Four straps hold a spherical entry capsule against its carrier until release in space. You design the strap itself; eight a year.

Datum: the capsule's centre, with angles counted from its lowest point. The strap lies on the phenolic heat shield, radius 525 mm, from 57.5 to 105 degrees, and leaves it on a tangent at both ends.
- Lower end: a 12 mm wide pivot bar is fixed along the strap's outer side. It ends 10 mm short of the 57.5 degree point and reaches past the strap's tip. Its pivot lies 4 mm beyond the tip and 8 mm outside the strap's outer face. A cross under the capsule's nose pulls on the pivot, along the tangent at 42.5 degrees.
- Upper end: a 70 mm wide tensioning block grips the last 12 mm. The strap ends 196 mm beyond the 105 degree point.

The pull is 14 kN at launch. Pressure on the shield must stay under 0.6 MPa. Temperatures run from -40 to 70 °C, and people handle the outside.

A flat strip loads the shield gently and is easily formed to the sphere. I choose stainless 304: it needs no paint that could rub off on the shield, and it welds to both end fittings.

At 70 × 2 mm the stress is 14,000/140 = 100 MPa, about half of yield. The pressure on the shield is 14,000/(525 × 70) = 0.38 MPa. The width also fills the tensioning block.

The blank is laser-cut, then rolled through 42.1 degrees at 525 mm inner radius. A 108.5 mm straight remains below and 196 mm above, both on the tangent. Between them the strap is then pressed hollow across its width, 35²/(2 × 525) = 1.2 mm deep, to fit the sphere. Without that it would bear on its middle line, far above 0.6 MPa, as the pull bends its edges down by only 0.5 mm. The model leaves the hollow out.

The lower end departs from the brief, because a strap that leaves the shield at 57.5 degrees would fold at the bar's end. The bar would pull from outside the strap's own line. The lever is 8 + 1 = 9 mm and the moment 14,000 × 0.009 = 126 N·m, but the section yields right through at 205 × 70 × 2²/4 = 14,350 N·mm, or 14 N·m. The cross makes it worse: its tangent lies 15 degrees from that strap's, so the pivot is also drawn inward with 14,000 × sin 15° = 3,620 N. At 60 mm from the bar's end that adds 217 N·m, which would stay even with the pivot in the strap's own line.

So the strap leaves the shield at 62.9 degrees. The pivot keeps its place, at 50 degrees and 539.6 mm from the capsule's centre, and as 526/539.6 = cos 12.9°, the middle of the strap's thickness runs straight at it. The strap ends 12 mm short of the pivot, to clear the cross's lugs. This needs two changes beside it, which I ask of their designers and the lead engineer has to agree:
- The bar takes the strap's tip in a slit on the pivot's line, 2.2 mm wide and 48 mm deep. Its inner half tapers to clear the saddle.
- The cross is drawn alike, and a steel saddle of 120 × 110 mm bears the pivot on the shield. Its edge is at most 3 mm thick, as the strap passes 3.5 mm above the shield there. Strap and cross press it inward with 2 × 14,000 × sin 12.9° = 6,250 N, which is 0.47 MPa.

Without the saddle the strap would still fold, so it must not be tensioned before both are fitted. A pull test must then show how much bending is left.

Over the lowest 48 mm, as far as the bar reaches, the strap narrows to 36 mm, which leads the pull in towards the 12 mm bar.

The outer edges are broken 0.3 mm for hands, round the taper and the tip too; with only the long edges broken, the lowest 48 mm would stay sharp. The upper end's edge is left, as the block covers it. Two 4.5 mm holes hold the strap on its form block for that cut; the bar and the block cover them afterwards.

CAD program (FreeCAD, mm):

```python
"""Strap.

The origin is the middle of the lower tip, on the outer face; x runs along the lower straight, z towards the capsule.
"""

import math
import FreeCAD as App
import Part
from FreeCAD import Vector

CLEAR = {3: 3.4, 4: 4.5, 5: 5.5, 6: 6.6, 8: 9, 12: 13.5, 24: 24.5}  # clearance holes by thread, ISO 273 medium; only that for 24 is closer
EDGE_BREAK = 0.3


def sin(angle):
    return math.sin(math.radians(angle))


def cos(angle):
    return math.cos(math.radians(angle))


CAPSULE_R = 525
STRAP_W = 70
STRAP_T = 2
STRAP_TIP = 36
STRAP_FROM = 62.9  # from here the middle of the strap's thickness runs straight at the pivot, at 50 degrees and 539.6 from the capsule's centre
STRAP_TO = 105
STRAP_TAB, STRAP_TAPER, STRAP_RISE = 108.5, 48, 196  # the tip ends 12 short of the pivot; the taper is as long as the bar's grip
STRAP_BEND = STRAP_TO - STRAP_FROM
END_SLOT = (STRAP_T + 0.2, 12)
STRAP_SCREW_IN = END_SLOT[1] / 2  # bar and block cover the two holes by which the strap is held on its form block


def on_bend(radius, angle):
    """A point so far from the capsule's centre, so many degrees up the bend."""
    return Vector(STRAP_TAB + radius * sin(angle), 0, CAPSULE_R + STRAP_T - radius * cos(angle))


def on_rise(radius, distance):
    """A point on the upper straight, so far beyond the bend."""
    return on_bend(radius, STRAP_BEND) + Vector(cos(STRAP_BEND), 0, sin(STRAP_BEND)) * distance


def strip_side():
    """The edge of the strip: a straight, a bend toward +z and a straight."""
    sides = []
    for radius, z in ((CAPSULE_R + STRAP_T, 0), (CAPSULE_R, STRAP_T)):
        start, end = Vector(0, 0, z), on_rise(radius, STRAP_RISE)
        low, middle, high = [on_bend(radius, STRAP_BEND * share) for share in (0, 0.5, 1)]
        sides.append([
            Part.LineSegment(start, low).toShape(),
            Part.Arc(low, middle, high).toShape(),
            Part.LineSegment(high, end).toShape(),
        ])
    outer, inner = sides
    upper_end = Part.LineSegment(on_rise(CAPSULE_R + STRAP_T, STRAP_RISE), on_rise(CAPSULE_R, STRAP_RISE)).toShape()
    lower_end = Part.LineSegment(Vector(0, 0, STRAP_T), Vector(0, 0, 0)).toShape()
    return Part.Face(Part.Wire([*outer, upper_end, *reversed(inner), lower_end]))


def outer_edges(strip, width):
    """The edges on the side away from the capsule, but for those across the full width: the ends of the bend, and the upper end in its block."""
    edges = []
    for face in strip.Faces:
        u0, u1, v0, v1 = face.ParameterRange
        if face.normalAt((u0 + u1) / 2, (v0 + v1) / 2).z < -0.5:
            edges += [edge for edge in face.Edges if abs(edge.Length - width) > 0.1]
    return edges


strap = strip_side().translated(Vector(0, -STRAP_W / 2, 0)).extrude(Vector(0, STRAP_W, 0))

corner = Part.Face(Part.makePolygon([
    Vector(0, STRAP_TIP / 2, -STRAP_T),
    Vector(STRAP_TAPER, STRAP_W / 2, -STRAP_T),
    Vector(0, STRAP_W / 2, -STRAP_T),
    Vector(0, STRAP_TIP / 2, -STRAP_T),
])).extrude(Vector(0, 0, 2 * STRAP_T))
strap = strap.cut(corner).cut(corner.mirror(Vector(0, 0, 0), Vector(0, 1, 0)))

strap = strap.makeChamfer(EDGE_BREAK, outer_edges(strap, STRAP_W))  # after the taper, so that its edges and the tip's are broken too

STRAP_SCREWS = [
    (Vector(STRAP_SCREW_IN, 0, 0), Vector(0, 0, 1)),
    (on_rise(CAPSULE_R + STRAP_T, STRAP_RISE - STRAP_SCREW_IN), Vector(-sin(STRAP_BEND), 0, cos(STRAP_BEND))),
]
for point, inward in STRAP_SCREWS:
    strap = strap.cut(Part.makeCylinder(CLEAR[4] / 2, 3 * STRAP_T, point - inward * STRAP_T, inward))

result = strap
Part.show(result)
```
